Two half-round ABS covers, 2.5 mm thick and 177.5 mm in inside radius, meet edge to edge along two upright seams on a robot's body. At each seam something on the inside has to stay with the front cover, keep both edges flush and take three M3 screws from outside through the rear cover, 4 degrees behind the seam, one 610 mm above the floor and the others 240 mm above and below it. The covers are straight from 294 to 922 mm above the floor; below that they flare out, and above it they round into the shoulder. On the front side a lamp opening begins 27 mm from the seam. The covers carry no load but their own weight and a hand that presses on them, and come off only for repair; with two seams on each robot, 400 are needed a year.

The edges must stay flush between the screws as well, so one continuous strip backs them both, 560 mm long. It is ABS like the covers, so it bonds well to the front one. It is cut from sheet and bent hot over a form to the covers' inside radius, which takes no mould.

It reaches 7 degrees to each side of the seam. That is about 22 mm, enough for a wide glue joint in front and still clear of the lamp opening. Behind the seam the same 22 mm support the rear cover and hold the screws, which sit 12 mm from the edge.

The strip is 6 mm thick, twice the screws' diameter, so M3 threads can be cut straight into the plastic for a joint that is seldom opened. The end screws are 40 mm from the strip's ends.

The model, in FreeCAD:

```python
"""Seam strip, drawn about the covers' axis: the seam is at -y, the rear cover lies toward +x, and z = 0 is the height of the middle screw."""

import math
import FreeCAD as App
import Part
from FreeCAD import Vector

WALL = 2.5  # all formed shells
BODY_R = 180
STRIP_T = 6
STRIP_SPAN = 7
STRIP_L = 560
STRIP_SCREW = (4, 240)


def sin(degrees):
    return math.sin(math.radians(degrees))


def cos(degrees):
    return math.cos(math.radians(degrees))


def polar(radius, angle):
    return (radius * sin(angle), -radius * cos(angle))


def ring_strip(radius, thickness, height, span):
    """A strip rolled to that inner radius, span degrees to each side of -y."""
    inner = polar(radius, -span)
    outer = polar(radius + thickness, -span)
    points = [
        Vector(*inner, -height / 2),
        Vector(*outer, -height / 2),
        Vector(*outer, height / 2),
        Vector(*inner, height / 2),
    ]
    section = Part.Face(Part.makePolygon([*points, points[0]]))
    return section.revolve(Vector(0, 0, 0), Vector(0, 0, 1), 2 * span)


STRIP_HEIGHTS = (-STRIP_SCREW[1], 0, STRIP_SCREW[1])
radius = BODY_R - WALL
length = STRIP_L
heights = STRIP_HEIGHTS

part = ring_strip(radius - STRIP_T, STRIP_T, length, STRIP_SPAN)
outward = Vector(*polar(1, STRIP_SCREW[0]), 0)
holes = [
    Part.makeCylinder(1.5, 2 * STRIP_T, Vector(*polar(radius - 1.5 * STRIP_T, STRIP_SCREW[0]), z), outward)
    for z in heights
]

result = part.cut(holes)
Part.show(result)
```
